A site robot's lift screw hangs from the top of a fixed column. This part holds the screw's bearings and the motor. From the screw's axis, x to the rear, z up from the column:

- Column: M8 threads at x −25 and 76, y ±119; 6 mm dowels at x −30, y ±66. It is open within y ±35.
- Bearing pair: 47 mm across, from z 7 to 35, kept in by a ring with four M5 on a 62 mm circle. It pulls down with up to 8 kN.
- Motor: 80 mm square flange at z 27, shaft up, 70 mm pilot, M6 threads on 90 mm, axis at x 140, shifted −4 to +1 mm to tension its belt.
- In front, a sheave reaches x −47 within y ±42, and a moving section x −69.
- Hood: sides at y ±128.5 with M5 screws at x 112 and 167, z 17.5; rear at x 190.5.
- 100 a year.

Screw and motor must keep their distance under belt tension, so one plate carries both. It is milled from 6061 in two set-ups, and the threads for the hood are cut in a jig.

The plate is 35 mm thick: 28 for the bearings and a 7 mm shoulder under them. At 8 kN the shoulder is sheared with 8,000 / (π × 47 × 7) = 7.7 MPa.

The motor sits in a pocket from below that leaves an 8 mm floor, which puts its flange at z 27. The pilot's opening and the four screw holes are slots, so the motor slides 5 mm in all.

At the front a notch 96 mm wide runs back to x −40 and clears the sheave by 7 mm behind, 6 mm at the sides and just over 4.5 mm in its R11 corners. Four M8 screws hold the plate down, and two 6.05 mm holes fit the column's dowels, so the screw stays parallel to the rails.

CAD program (OpenSCAD, mm):

```openscad
// Head plate. The screw's axis stands at x = SCREW_X = 68, and z = 0 is the column's top;
// COLUMN_TOP, HEAD_TOP and MOTOR_Z are heights over the floor.

$fn = 96;
eps = 0.01;

SHEET = 1.5;  // covers
MAST_HALF = 130;
HOOD_REAR = 260;
HOOD_SCREW_X = [180, 235];
RAIL_Y = 85;
COLUMN_TOP = 1640;
HEAD_TOP = 1675;
DOWEL_D = 6;
COLUMN_DOWELS = [for (y = [-66, 66]) [38, y]];
COLUMN_BOSSES = [for (x = [43, 144], y = [46, 119], s = [-1, 1]) [x, s * y]];
SCREW_X = 68;
MOTOR_X = 208;
MOTOR_Z = 1667;
MOTOR_PCD = 90;
MOTOR_PILOT = 70;  // 80 mm servo flange
MOTOR_SLIDE = [-4, 1];  // the motor's slots, which tension the belt
THRUST_D = 47;  // pair of 7204
THRUST_W = 28;
RETAINER_PCD = 62;
SLIP = 0.05;
PITCH = [[3, 0.5], [4, 0.7], [5, 0.8], [6, 1], [8, 1.25], [10, 1.5], [12, 1], [14, 1.5]];
CLEARANCE = [[3, 3.4], [4, 4.5], [5, 5.5], [6, 6.6], [8, 9], [10, 11]];

HEAD_BOLTS = [for (p = COLUMN_BOSSES) if (abs(p.y) > RAIL_Y) p];
t = HEAD_TOP - COLUMN_TOP;

function polar(radius, angle) = [radius * cos(angle), radius * sin(angle)];

function bolt_circle(d, count, start = 0) =
    [for (k = [0 : count - 1]) polar(d / 2, start + k * 360 / count)];

MOTOR_SCREWS = bolt_circle(MOTOR_PCD, 4, 45);

module through_holes(places, d) {
    for (p = places)
        translate([p.x, p.y, -eps])
            cylinder(d = d, h = t + 2 * eps);
}

// Blind threads, with the tap drill's run-out and point.
module tapped(d, depth) {
    r = (d - lookup(d, PITCH)) / 2;
    floor_z = depth + 2 * lookup(d, PITCH);
    rotate_extrude()
        polygon([
            [0, eps], [d / 2, eps], [d / 2, -depth], [r, -depth],
            [r, -floor_z], [0, -floor_z - r / tan(59)]
        ]);
}

module head_plate_outline() {
    half = MAST_HALF - SHEET;
    offset(r = 3) offset(delta = -3)
        offset(r = -11) offset(delta = 11)
            polygon([
                [28, 48], [4, 48], [4, half], [HOOD_REAR - 4, half],
                [HOOD_REAR - 4, -half], [4, -half], [4, -48], [28, -48]
            ]);
}

module motor_pocket() {
    offset(r = 9) offset(delta = -9)
        translate([MOTOR_X - 42 + MOTOR_SLIDE[0], -42])
            square([84 + MOTOR_SLIDE[1] - MOTOR_SLIDE[0], 84]);
}

module motor_slot(place, d) {
    hull()
        for (slide = MOTOR_SLIDE)
            translate([MOTOR_X + place.x + slide, place.y])
                circle(d = d);
}

module thrust_bore() {
    rotate_extrude()
        polygon([
            [0, eps], [THRUST_D / 2 + 0.5, eps], [THRUST_D / 2 + 0.5, 0],
            [THRUST_D / 2, -0.5], [THRUST_D / 2, -THRUST_W],
            [20, -THRUST_W], [20, -t - eps], [0, -t - eps]
        ]);
}

module hood_screws() {
    for (s = [-1, 1], x = HOOD_SCREW_X)
        translate([x, s * (MAST_HALF - SHEET), t / 2])
            rotate([-90 * s, 0, 0])
                tapped(5, 12);
}

module head_plate() {
    difference() {
        linear_extrude(t)
            head_plate_outline();

        translate([0, 0, -eps])
            linear_extrude(MOTOR_Z - COLUMN_TOP + eps)
                motor_pocket();
        translate([0, 0, -eps])
            linear_extrude(t + 2 * eps) {
                motor_slot([0, 0], MOTOR_PILOT + 0.2);
                for (place = MOTOR_SCREWS)
                    motor_slot(place, lookup(6, CLEARANCE));
            }

        translate([SCREW_X, 0, t]) {
            thrust_bore();
            for (p = bolt_circle(RETAINER_PCD, 4, 45))
                translate(p)
                    tapped(5, 12);
        }

        through_holes(HEAD_BOLTS, lookup(8, CLEARANCE));
        through_holes(COLUMN_DOWELS, DOWEL_D + SLIP);
        hood_screws();
    }
}

head_plate();
```
